At the back of a robot's welding torch the hose is joined by a knurled brass nut, which is live with the welding current. Design the grip by which a fitter turns that nut, and which covers all bare metal there.

Datum is the rear face of an insulating flange, 44 mm wide, on the torch; distances run backward. An insulating collar, 40 mm wide, reaches from 0 to 4 mm. The nut, 39 mm wide, fills 11 to 33 mm and must turn with the grip. The hose's metal end, 24 mm wide, ends at 53 mm.

Behind it comes the 30 mm hose in a rubber grommet, 33 mm wide and 14 mm long with a 36 mm collar, which the grip has to hold. Spatter falls on it. 300 a year.

A live nut asks for an insulating grip without any metal screw through it. I turn it from cotton-fabric phenolic tube, which insulates, machines well and chars instead of melting. Acetal is tougher, but it melts at about 170 °C and burns, so it doesn't stand the spatter.

The nut's seat is bored to 38.92 mm, so the grip presses onto the 39 mm knurl and turns with it. Phenolic tube grows nearly as little as brass and keeps its press when the torch is warm. In acetal it would hold only while cool: over 39 mm acetal grows about 0.0035 mm per degree more than brass, so the 0.08 mm press would be gone some 23 °C above room temperature, and the grip could slip and slide back off the live nut. A step behind the nut sets its position. In front, a 40.5 mm mouth reaches over the insulating collar by 3.5 mm and ends 0.5 mm short of the flange: no brass shows, and nothing rubs while turning.

The tail is bored to 32.5 mm, which squeezes the 33 mm grommet. It ends at 71 mm, so the grommet stands 4 mm clear behind the hose's metal end.

Outside it is 44 mm, flush with the flange, and tapers to 39 mm over the last 12 mm.

The model, in FreeCAD:

```python
"""Torch handle, turned from cotton-fabric phenolic tube. The flange's rear face, from which the brief measures, is z = -5; backward is -z."""

import FreeCAD as App
import Part
from FreeCAD import Vector


def chamfered(profile):
    """A turned profile's corners as points in the XZ plane, with its chamfers worked in."""
    points, out = [Vector(p[0] / 2, 0, p[1]) for p in profile], []
    for k, (p, given) in enumerate(zip(points, profile)):
        beside = (points[k - 1], points[(k + 1) % len(points)])
        out += [p + (q - p).normalize() * given[2] for q in beside] if len(given) > 2 else [p]
    return out


def turned(profile):
    """The profile revolved about the Z axis."""
    points = chamfered(profile)
    face = Part.Face(Part.makePolygon(points + [points[0]]))
    return face.revolve(Vector(0, 0, 0), Vector(0, 0, 1), 360)


FIT = 0.04  # press of the grip's seat on the nut's knurl, per side
LEAD_IN = 0.5
CLAMP_BORE = 40
HANDLE_END = -76
BODY_BACK = -30
UNION_THREAD = (34, -14, 2)
HANDLE_THREAD = (UNION_THREAD[0], BODY_BACK, BODY_BACK - UNION_THREAD[1])


def stretch(d, z0, z1):
    return [(d, z0), (d, z1)]


SLEEVE_FLANGE = -5
HANDLE_D = 44
UNION_D, UNION_END = 39, 8
GRIP_BORE, GRIP_MOUTH = UNION_D - 2 * FIT, CLAMP_BORE + 0.5
TORCH_HANDLE = [(32.5, HANDLE_END, 1), (39, HANDLE_END, 1), (HANDLE_D, HANDLE_END + 12), (HANDLE_D, SLEEVE_FLANGE - 0.5, LEAD_IN), *stretch(GRIP_MOUTH, SLEEVE_FLANGE - 0.5, HANDLE_THREAD[2]),
                *stretch(GRIP_BORE, HANDLE_THREAD[2], BODY_BACK - UNION_END), (32.5, BODY_BACK - UNION_END)]

result = turned(TORCH_HANDLE)
Part.show(result)
```
